Sprung front shell of a 3 kg floor robot, 0.28 m/s, 300,000 a year. It moves 4 mm rearward. Datum: robot's centre on the floor, y forward; C is (0, 5). Shell forward:
- Body behind: radius 153, to z 74.3. Fixed flanks, radius 163, start at y -17.
- Two rests at 78.5° and 101.5°, radius 149 to 155, top z 74.9.
- Retaining strip, top z 19.2: six 2.6 mm screws, radius 157.8 from C, at 7.5, 38, 75, 105, 142, 172.5°.
- Window, 2 thick, z 31 to 59, ahead of y 23; rubber buffer bonded below it.
- Infrared boards at z 46, faces toward the window: 44 x 12, radius 156.3 from C, at 90°; 22 x 10, radius 157.4, at 68, 46, 23° and mirrored. Emitter and receiver 4.5 either side of each middle; two beacon receivers at ±14.5.
- Springs push at x ±69, z 32 to 40.
- Switches need pushers at x ±84.8, y 133.9, above z 46.5.

A shell that takes knocks all day and carries seven boards suits ABS, moulded in one piece. Its face has a radius of 164 mm about C. The wall is 2 mm low down and 3.4 mm higher up, where the window's seat takes 2 mm and leaves 1.4.

Behind that seat each emitter and receiver looks through its own port, and the wall between them reaches the window, so light can't leak straight across. A front slide in the mould forms seat and ports; a rear one shapes the tops of the six screw bosses.

Ribs hold the boards, and one on each side runs down to z 31 to meet its spring. Two fins press the switches.

The top lip hangs 0.3 mm over the rests and still overlaps them by about 1 mm when pushed home, so it can't drop behind them. The ends stop at y -8.5, which leaves 4.5 mm to the flanks at full travel.

The model, in build123d:

```python
"""Bumper."""

import math
from build123d import *

DRAFT = 0.6  # degrees, the usual draft of a moulded wall
CUT = Mode.SUBTRACT
SIDES = (1, -1)
LIP_Z = 19.5
NOSE_TOP = 46
BUMPER_Y, BUMPER_R, BUMPER_END, BUMPER_TRAVEL = 5, 164, -8.5, 4
BUMPER_FOOT, BUMPER_TOP, BUMPER_INSIDE = 15.5, 78.5, 160.3
RIM_UNDER, BOSS_TOP = 75.2, 26  # the underside of its lip; the top of its screw bosses
WINDOW_Y, WINDOW_Z, WINDOW_T = 23, (31, 59), 2
BUMPER_SCREW_R, BUMPER_SCREW_ANGLES = 157.8, (7.5, 38, 75, 105, 142, 172.5)
EYE_ANGLES, EYE_Z = (68, 46, 23), 46  # infrared pairs behind the window, on each side of the beacon board
EYE_R, EYE_BOARD, EYE_PORT = 157.4, (22, 10), (2.2, 7.4)  # their boards' face and size, and where each port begins and ends beside its wall
BEACON_R, BEACON_BOARD, BEACON_X = 156.3, (44, 12), 14.5  # the middle board: one more pair, and the two receivers that find the dock
CREASE_Z, CREASE_DEEP = (62.8, 66.7), 0.45  # the step under its rounded rim, at the front and at the ends
LEAF_AT = (23, 152.4, 36)
LEAF_W = 8
BUMP_SWITCH = (80, 124)
PILOT = {3: 2.4, 2.6: 2.1, 2.2: 1.75}


def polar(r, angle, about=(0, 0)):
    return about[0] + r * math.cos(math.radians(angle)), about[1] + r * math.sin(math.radians(angle))


def bearing(a, b):
    """The direction from a to b, in degrees."""
    return math.degrees(math.atan2(b[1] - a[1], b[0] - a[0]))


def chain(arcs):
    """A face from corners (start, middle, end), joined by straight lines; a sharp corner has no middle."""
    edges = []
    for (a, m, b), (following, _, _) in zip(arcs, arcs[1:] + arcs[:1]):
        if m:
            edges.append(Edge.make_three_point_arc(a, m, b))
        if math.dist(b, following) > 1e-6:
            edges.append(Edge.make_line(b, following))
    return Face(Wire(edges))


def outline(corners, grow=0):
    """The face inside corners (x, y) or (x, y, radius), with every side moved outward by grow."""
    if sum(a[0] * b[1] - a[1] * b[0] for a, b in zip(corners, corners[1:] + corners[:1])) < 0:
        corners = corners[::-1]
    arcs = []
    for before, here, after in zip(corners[-1:] + corners[:-1], corners, corners[1:] + corners[:1]):
        coming = bearing(before, here)
        turn = (bearing(here, after) - coming + 180) % 360 - 180
        hand, half = math.copysign(1, turn), math.radians(abs(turn) / 2)
        tip = polar(grow / math.cos(half), coming + turn / 2 - 90, here)
        r = here[2] + hand * grow if len(here) > 2 else 0
        if r < 0.1:
            arcs.append((tip, None, tip))
        else:
            middle = polar(r / math.cos(half) - r, coming + turn / 2 + 90 * hand, tip)
            arcs.append((polar(-r * math.tan(half), coming, tip), middle, polar(r * math.tan(half), coming + turn, tip)))
    return chain(arcs)


def oblong(x0, x1, y0, y1, r=0):
    return outline([(x0, y0, r), (x1, y0, r), (x1, y1, r), (x0, y1, r)])


def prism(sketch, z0, z1, slope=DRAFT, on=Plane.XY):
    """The sketch extruded from z0, where it has its size, to z1, narrowing by slope degrees."""
    (face,) = sketch.faces()
    way = math.copysign(1, z1 - z0)
    with BuildPart() as feature:
        extrude(face.moved(Pos(0, 0, z0)), amount=abs(z1 - z0), dir=(0, 0, way))
        if slope:
            walls = [f for f in feature.faces() if f.bounding_box(optimal=False).size.Z > abs(z1 - z0) / 2]
            draft(walls, Plane((0, 0, z0), z_dir=(0, 0, way)), slope)
    return feature.solid().moved(on.location)


def block(x0, x1, y0, y1, z0, z1, slope=DRAFT, r=0, on=Plane.XY):
    return prism(oblong(min(x0, x1), max(x0, x1), min(y0, y1), max(y0, y1), r), z0, z1, slope, on)


def peg(at, d, z0, z1, slope=DRAFT, on=Plane.XY):
    """A round boss or hole, d across at z0 and narrowing toward z1."""
    base = Plane((*at, z0), (0.6, 0.8, 0), (0, 0, z1 - z0))
    long = abs(z1 - z0)
    shape = Solid.make_cone(d / 2, d / 2 - long * math.tan(math.radians(slope)), long, base) if slope else Solid.make_cylinder(d / 2, long, base)
    return shape.moved(on.location)


def pilot(at, size, mouth, end, on=Plane.XY):
    """The cored hole for a thread-forming screw."""
    return peg(at, PILOT[size] + 0.08, mouth, end, 0.55, on)


def turned(profile, at=(0, 0), on=Plane.XY, seam=-90):
    """The profile (radius, z) revolved about an upright axis."""
    with BuildPart() as feature:
        with BuildSketch(Plane.XZ):
            add(outline(profile))
        revolve(axis=Axis.Z)
    return feature.solid().moved(on.location * Location((*at, 0), seam))


def clipped(shape, *others):
    """What shape has in common with all the others."""
    for other in others:
        shape = Compound(list(shape.intersect(other).solids()))
    return shape


def pair(*shapes):
    """The right-hand features and their mirror images."""
    return [*shapes, *(s.mirror(Plane.YZ) for s in shapes)]


def facing(angle, r=0, about=(0, 0)):
    """A level plane at radius r whose y points outward at that angle and whose x runs clockwise along the rim."""
    return Plane((*polar(r, angle, about), 0), (*polar(1, angle - 90), 0), (0, 0, 1))


ACROSS = Plane.YZ  # sketches in (y, z), heights along x
LENGTHWISE = Plane((0, 0, 0), (1, 0, 0), (0, -1, 0))  # sketches in (x, z), heights along -y


def bumper_radius(z):
    return BUMPER_R - (z - BUMPER_FOOT) * 0.016


def band(inside, outside, z0, z1, start):
    """A band round the bumper's face from y = start forward, between two offsets from that face; its edges flare outward and its corners are round."""
    flare = (outside - inside) * 0.15
    ring = turned([(bumper_radius(z) + d, z) for d, z in ((inside, z0), (outside, z0 - flare), (outside, z1 + flare), (inside, z1))], (0, BUMPER_Y))
    return clipped(ring, prism(oblong(start, 200, z0 - flare - 0.1, z1 + flare + 0.1, 3), -200, 200, 0, ACROSS))


SHOULDER_Z = 66.5
BUMPER_LINING = [(149.5, 76.2), (158.8, 74.2, 9), (BUMPER_INSIDE - 0.4, SHOULDER_Z - 1), (BUMPER_INSIDE, WINDOW_Z[0] - 1.5), (BUMPER_R - 2.2, WINDOW_Z[0] - 3), (BUMPER_R - 2.05, BUMPER_FOOT)]


def bumper_half():
    return block(-200, 200, BUMPER_END, 200, BUMPER_FOOT - 1, 80)


def eye_places():
    """(angle, radius of its face, size) of every board in the bumper."""
    return [(90, BEACON_R, BEACON_BOARD)] + [(90 - side * (90 - a), EYE_R, EYE_BOARD) for side in SIDES for a in EYE_ANGLES]


def eye_openings():
    """A port for each emitter and receiver; the wall between two of them reaches the window."""
    spans = [(a, s * EYE_PORT[0], s * EYE_PORT[1], 2.5) for a, _, _ in eye_places() for s in SIDES] + [(90, s * (BEACON_X - 3.6), s * (BEACON_X + 3.6), 3.4) for s in SIDES]
    ports = []
    for a, *ends, half in spans:
        (x0, y0), (x1, y1) = (polar(BUMPER_INSIDE + 0.6, a + math.degrees(t / BUMPER_INSIDE), (0, BUMPER_Y)) for t in ends)
        ports.append(block(x0, x1, EYE_Z - half, EYE_Z + half, 5 - min(y0, y1), -max(y0, y1) - 14, -DRAFT, on=LENGTHWISE))
    return ports


def eye_ribs(angle, r, size):
    """What a board lies on: the wall between its chips, a rib at each end, and lips at its ends and over its top edge."""
    on, end, top, foot = facing(angle, 0, (0, BUMPER_Y)), size[0] / 2, EYE_Z + size[1] / 2, EYE_Z - size[1] / 2
    ribs = [block(-1.25, 1.25, r - 0.31, 162, 76, foot, on=on)]
    for s in SIDES:
        leaf = angle == 90 - s * (90 - EYE_ANGLES[0])  # a leaf spring bears on this one
        ribs += [block(s * (end - 2.6), s * (end + 0.6), r - 0.31, 162, 76, LEAF_AT[2] - LEAF_W / 2 - 1 if leaf else foot, on=on),
                 block(s * (end - 0.15), s * (end + 1.8), r - 1.3, 162, 76, foot + 0.5, on=on), block(s * (end - 1.6), s * (end + 1), r - 1.2, 161, 76, top + 0.1, on=on)]
    return ribs


middle = (0, BUMPER_Y)
section = [(BUMPER_R - CREASE_DEEP, BUMPER_FOOT), (bumper_radius(SHOULDER_Z) - CREASE_DEEP, SHOULDER_Z), (161.4, 76, 10.5), (154, BUMPER_TOP - 0.5), (153.6, BUMPER_TOP), (147.5, BUMPER_TOP, 0.4), (147.6, RIM_UNDER), (149.3, RIM_UNDER),
           *BUMPER_LINING]
with BuildPart() as bumper:
    add(clipped(turned(section, middle), bumper_half()))
    face = turned([(BUMPER_R - 1.2, BUMPER_FOOT), (BUMPER_R, BUMPER_FOOT), (bumper_radius(70), 70), (BUMPER_R - 2.6, 70)], middle)
    below = outline([(BUMPER_END - 1, 0), (BUMPER_Y + BUMPER_R, 0), (BUMPER_Y + BUMPER_R, CREASE_Z[0]), (BUMPER_END - 1, CREASE_Z[1])])
    add(clipped(face, prism(below, -200, 200, 0, ACROSS), bumper_half()))
    add(band(-WINDOW_T, 1, *WINDOW_Z, WINDOW_Y), mode=CUT)
    add(eye_openings(), mode=CUT)
    # Bosses for the lower strip, ribs that hold the sensor boards, fins that press the bump switches
    for a in BUMPER_SCREW_ANGLES:
        boss = prism(outline([(-2.7, -2.7, 2.6), (2.7, -2.7, 2.6), (2.7, 5), (-2.7, 5)]), BOSS_TOP + 1, LIP_Z - 0.3, on=facing(a, BUMPER_SCREW_R, middle))
        y = polar(BUMPER_SCREW_R, a, middle)[1]
        add(clipped(boss, block(-200, 200, 0, BOSS_TOP + 0.2, -y - 8, 8 - y, 1, on=LENGTHWISE)))
    add([pilot(polar(BUMPER_SCREW_R, a, middle), 2.6, LIP_Z - 1, BOSS_TOP - 1) for a in BUMPER_SCREW_ANGLES], mode=CUT)
    under_rim = turned([(0, 30), (BUMPER_INSIDE + 0.8, 30), (BUMPER_INSIDE + 0.4, 70), (157, 75.5), (0, 75.5)], middle)
    ribs = [rib for place in eye_places() for rib in eye_ribs(*place)]
    x, y = BUMP_SWITCH
    add([clipped(rib, under_rim) for rib in ribs + pair(block(x + 3.7, x + 5.9, y + 5.87 + BUMPER_TRAVEL, 150, 76, NOSE_TOP + 0.5))])

result = bumper.part
```
